- Holds both antennas of a drone behind its body and gives way when they are knocked.
- Datum: on the deck, midway between the two tail posts; x sideways, y aft, z up, in mm.
- Posts: 6 across, at x = ±16.5, 40 high between two plates. The part goes on from above before the upper plate is fitted.
- Video antenna, 18 g and about 180 long: its SMA jack needs a seat centred at (0, 18, 16), with the axis leaning 37° aft from vertical. Thread 6.35; hexagon 8 across flats below the seat, which must not turn as the antenna is screwed on.
- Control antenna: a sleeve 4.6 across and 68 long, along x at y = 52.5, z = 3.3, with a wider block in its middle 11. It must come out without tools.
- Outdoors, with vibration. 1,500 a year.

A rigid bracket would pass each knock on to the antenna's thread, so the part is TPU. At this number it is injection moulded, in a two-plate tool with the sleeves upright; the sides lean in by 0.6° to release.

Two sleeves, 11.4 mm across at the foot with 6.1 mm bores, slide over the posts. They fill the 40 mm between the plates, which hold them down without screws.

A bridge joins the sleeves and carries a shelf, 15 mm wide and 3 mm thick, at the antenna's 37°. Its hole is 6.5 mm. Two ribs under it stand about 8.3 mm apart and hold the jack's flats.

Two struts run aft, tapering from 12 to 5.5 mm high, to eyes at x = ±28.5, clear of the antenna's middle block. The eyes' 4.2 mm bores pinch the 4.6 mm sleeve. Each opens downward by 3 mm, so the antenna snaps in and out by hand.

CAD program (build123d, mm):

```python
"""Tail mount. Its origin lies on the deck, between the tail standoffs. Its sides lean in upward."""

import math
from build123d import *

PLATE_T, ARM_T, BAY_H = 3, 8, 40
BASE_Z = 3                                  # the aircraft stands on its bolt heads
BASE_T = 4
ARM_Z = BASE_Z + BASE_T
CENTRE_Z = ARM_Z + ARM_T
DECK_Z = CENTRE_Z + PLATE_T
TAIL_POST = (16.5, 127.5)
MOUNT_AT = Vector(0, TAIL_POST[1], DECK_Z)
SLEEVE_D, SLEEVE_BORE, MOUNT_DRAFT = 11.4, 6.1, 0.6
DIPOLE_Y = 180
DIPOLE_Z = DECK_Z + 3.3
EYE_X, EYE_D, EYE_W, EYE_BORE, EYE_GAP = 28.5, 9.6, 4, 4.2, 3     # the eyes open downward, and pinch the antenna's sleeve
STRUT_W, STRUT_H, STRUT_END_H = 4, 12, 5.5
BRIDGE_Z, BRIDGE_H, BRIDGE_W, SHELF_W, SHELF_T = 9, 12.5, 4.5, 15, 3
BRIDGE_DRAFT = 4                            # the mould's halves shut on each other along the bridge's face
CHANNEL_W, CHANNEL_Z = 8.3, 17              # the ribs under the shelf hold the SMA jack's flats
SMA_AT = (145.5, DECK_Z + 16)
SMA_LEAN = 37
SMA_HOLE = 6.5


def pair(x, y):
    return [(x, y), (-x, y)]


UP = (Align.CENTER, Align.CENTER, Align.MIN)
DOWN = (Align.CENTER, Align.CENTER, Align.MAX)


def sma_plane(origin=(0, 0, 0)):
    """The face that the video antenna stands on."""
    return Plane(Vector(0, *SMA_AT) - Vector(origin), x_dir=(1, 0, 0), z_dir=(0, math.sin(math.radians(SMA_LEAN)), math.cos(math.radians(SMA_LEAN))))


def on_shelf(along, over):
    """A point (y, z) in the mount, from the middle of the antenna's shelf."""
    p = sma_plane(MOUNT_AT).from_local_coords((0, along, over))
    return p.Y, p.Z


def shelf_channel():
    """The room between the two ribs under the shelf, in the mount."""
    with BuildPart() as room:
        with BuildSketch(Plane.YZ):
            Polygon((-BRIDGE_W, 0), on_shelf(SHELF_W * 1.5, -SHELF_T), on_shelf(-SHELF_W / 2, -SHELF_T), (-BRIDGE_W, CHANNEL_Z), align=None)
        extrude(amount=SHELF_W, both=True)
        with BuildSketch():
            Rectangle(CHANNEL_W + 0.3, 6 * SHELF_W)
        extrude(amount=BAY_H, taper=MOUNT_DRAFT, mode=Mode.INTERSECT)
    return room.part


x, lean, half = TAIL_POST[0], math.tan(math.radians(MOUNT_DRAFT)), SHELF_W / 2
eye = Vector(EYE_X, DIPOLE_Y, DIPOLE_Z) - MOUNT_AT
channel = shelf_channel()
with BuildPart() as tongue:
    with BuildSketch(Plane.YZ):
        Polygon((0, BRIDGE_Z), (on_shelf(half, -SHELF_T)[0], BRIDGE_Z), on_shelf(half + 0.1, -0.5), on_shelf(half - 0.5, 0), on_shelf(-half, 0), (0, BRIDGE_Z + BRIDGE_H - 0.5), align=None)
    extrude(amount=SHELF_W, both=True)
    with BuildSketch():
        Rectangle(SHELF_W, 4 * SHELF_W)
    extrude(amount=BAY_H, taper=MOUNT_DRAFT, mode=Mode.INTERSECT)
    with Locations(sma_plane(MOUNT_AT)):
        Cylinder(SMA_HOLE / 2, 2 * SHELF_T + 1, mode=Mode.SUBTRACT)
with BuildPart() as mount:
    with Locations((x, 0)):
        Cone(SLEEVE_D / 2, SLEEVE_D / 2 - BAY_H * lean, BAY_H, align=UP)
    for y, middle, width, height in ((0, x, STRUT_W, STRUT_H), (eye.Y - EYE_D / 3, eye.X - 0.2, STRUT_W - 1, STRUT_END_H)):
        with BuildSketch(Plane.XZ.offset(-y)), Locations((middle, 0)):
            Trapezoid(width, height, 90 - 2 * MOUNT_DRAFT, align=(Align.CENTER, Align.MIN))
    loft()
    with BuildSketch(Plane(eye)):
        with Locations((0, EYE_BORE / 2)):
            Trapezoid(EYE_W, (EYE_D - EYE_BORE) / 2, 86, align=(Align.CENTER, Align.MIN))
    revolve(axis=Axis(eye, (1, 0, 0)))
    with Locations(eye):
        Box(2 * EYE_W, EYE_GAP, EYE_D, align=DOWN, mode=Mode.SUBTRACT)
    mirror(about=Plane.YZ)
    with BuildSketch(Plane.XY.offset(BRIDGE_Z)):
        Rectangle(2 * x, BRIDGE_W)
    extrude(amount=BRIDGE_H, taper=BRIDGE_DRAFT)
    add(tongue.part)
    add(channel, mode=Mode.SUBTRACT)
    with Locations(*pair(x, 0)):
        Cylinder(SLEEVE_BORE / 2, BAY_H, align=UP, mode=Mode.SUBTRACT)

result = mount.part
```
